- A robot's bend drive turns a right angle inside the wrist. This gear takes the motion from its mate and passes it to the reducer's input shaft.
- Mate: a straight mitre gear of module 2.5 with 30 teeth, axes at 90°. The datum is the point where the axes cross.
- The input shaft carries an involute spline of module 1 with 16 teeth. Its shoulder lies 55 mm from the datum, behind a shim of 0.2 to 0.8 mm that sets the backlash.
- A 22 mm washer on the shaft's end clamps the gear against that shim, with its face 28 mm from the datum.
- The gear runs in a bore of 84 mm.
- Torque is 55 N m at peak, at up to 1,660 rpm, both ways, in grease.
- Yearly need: 1,000.

The mate settles module and tooth count, which leaves the face width, the hub and the steel to choose. The teeth start 28 mm from the crossing point and are about 13 mm long on the pitch cone. At a mean radius of 33 mm, 55 N m puts 1,670 N on a tooth, roughly 145 MPa at its root. Case-hardened 16MnCr5 takes that in both directions, with a hard flank over a tough core.

The blank is turned and the straight teeth are milled. The rim is 78.5 mm across, so it clears the 84 mm bore by nearly 3 mm all round.

Behind the teeth a 34 mm hub runs back to 54.5 mm, which leaves room for a middling 0.5 mm shim. The spline is broached right through, 26.5 mm long. It carries 55 / 0.008 = 6.9 kN over 16 teeth, about 16 MPa, and it lets the gear be drawn off to change the shim.

The part in FreeCAD (millimetres):

```python
"""Bend input bevel."""

import math
import FreeCAD as App
import Part
from FreeCAD import Vector

LEAD_IN = 0.5


def sin(angle):
    return math.sin(math.radians(angle))


def cos(angle):
    return math.cos(math.radians(angle))


def tan(angle):
    return math.tan(math.radians(angle))


def polar(radius, angle):
    return radius * cos(angle), radius * sin(angle)


class Gear:
    def __init__(self, module, teeth, backlash):
        self.module = module
        self.teeth = teeth
        self.backlash = backlash  # off each tooth; a mesh has twice as much
        self.pitch = module * teeth


CARRIER_SEAT = 4
KNUCKLE_Y = 60
LARGE_BEVEL = Gear(2.5, 30, 0.08)
SPLINE = Gear(1, 16, 0)
MESH_SHIM = 0.5  # picked from 0.2 to 0.8 for 0.1 of backlash in each mitre pair
LARGE_FACE = (28, 41)
BEND_HUB = KNUCKLE_Y - CARRIER_SEAT - 1


def turn(gear, face, hub_r, bore_r, end):
    """The blank of a mitre gear: its tip cone, its rim, then the bored hub."""
    rise = gear.module * cos(45)
    heel_r, heel_z = gear.pitch / 2 + rise, gear.pitch / 2 - rise
    start, back = face
    points = [
        (start * heel_r / heel_z, start),
        (heel_r, heel_z),
        (heel_r, back - LEAD_IN),
        (heel_r - LEAD_IN, back),
        (hub_r, back),
        (hub_r, end - LEAD_IN),
        (hub_r - LEAD_IN, end),
        (bore_r + LEAD_IN, end),
        (bore_r, end - LEAD_IN),
        (bore_r, start + LEAD_IN),
        (bore_r + LEAD_IN, start),
    ]
    section = Part.Face(Part.makePolygon([Vector(r, 0, z) for r, z in points + points[:1]]))
    # start the turn in a tooth gap, so that the seam is cut away
    section.rotate(Vector(0, 0, 0), Vector(0, 0, 1), 360 / gear.teeth)
    return section.revolve(Vector(0, 0, 0), Vector(0, 0, 1), 360)


def half_gap(gear, radius):
    """Half the angle of an involute tooth gap."""
    pressure = math.acos(min(gear.pitch / 2 * cos(20) / radius, 1))
    return 90 / gear.teeth + math.degrees(gear.backlash / gear.pitch + math.tan(pressure) - pressure - tan(20)) + 20


def flank(gear):
    """One side of a tooth gap from root to tip: radius, degrees from the gap's middle."""
    pitch, module = gear.pitch / 2, gear.module
    root, form = pitch - 1.25 * module, max(pitch * cos(20), pitch - 0.85 * module)
    return [
        (root, math.degrees(0.2 * module / root)),
        (root + 0.14 * module, 0.8 * half_gap(gear, form)),
        *[(r, half_gap(gear, r)) for r in (form, pitch, pitch + 1.05 * module)],
    ]


def bevel_flank(gear):
    """The same for a mitre gear, as (x, y) in the plane 1 mm from its apex."""
    virtual = Gear(gear.module, gear.teeth / cos(45), gear.backlash)
    rises = [((r - virtual.pitch / 2) * cos(45), a / cos(45)) for r, a in flank(virtual)]
    return [polar((gear.pitch / 2 + h) / (gear.pitch / 2 - h), a) for h, a in rises]


def tooth_gap(gear, z):
    side = [Vector(x * z, y * z, z) for x, y in bevel_flank(gear)]
    other = [Vector(p.x, -p.y, z) for p in side]
    peak = Vector(side[-1].x + side[-1].y, 0, z)
    return Part.Wire([
        Part.Arc(side[0], side[1], side[2]).toShape(),
        Part.Arc(side[2], side[3], side[4]).toShape(),
        Part.LineSegment(side[4], peak).toShape(),
        Part.LineSegment(peak, other[4]).toShape(),
        Part.Arc(other[4], other[3], other[2]).toShape(),
        Part.Arc(other[2], other[1], other[0]).toShape(),
        Part.LineSegment(other[0], side[0]).toShape(),
    ])


def spline_bore(spline):
    """The corners of the broach for a splined hub."""
    side = [(r, half_gap(spline, r)) for r in (spline.pitch / 2 + rise * spline.module for rise in (-0.2, 0.4, 1.15))]
    tooth = [(r, -a) for r, a in side[::-1]] + side
    return [polar(r, 360 * k / spline.teeth + a) for k in range(spline.teeth) for r, a in tooth]


def cut_bevel(blank, gear, face):
    gap = Part.makeLoft([tooth_gap(gear, z) for z in (face[0] - 0.5, face[1] + 0.5)], True, True)
    gaps = [gap.rotated(Vector(0, 0, 0), Vector(0, 0, 1), 360 * k / gear.teeth) for k in range(gear.teeth)]
    return blank.cut(gaps)


z0 = LARGE_FACE[0]
z1 = BEND_HUB

bevel = turn(LARGE_BEVEL, LARGE_FACE, 34 / 2, SPLINE.pitch / 2, BEND_HUB - MESH_SHIM)
bevel = cut_bevel(bevel, LARGE_BEVEL, LARGE_FACE)

corners = [Vector(x, y, z0) for x, y in spline_bore(SPLINE)]
broach = Part.Face(Part.makePolygon(corners + corners[:1])).extrude(Vector(0, 0, z1 - z0))

result = bevel.cut(broach)
Part.show(result)
```
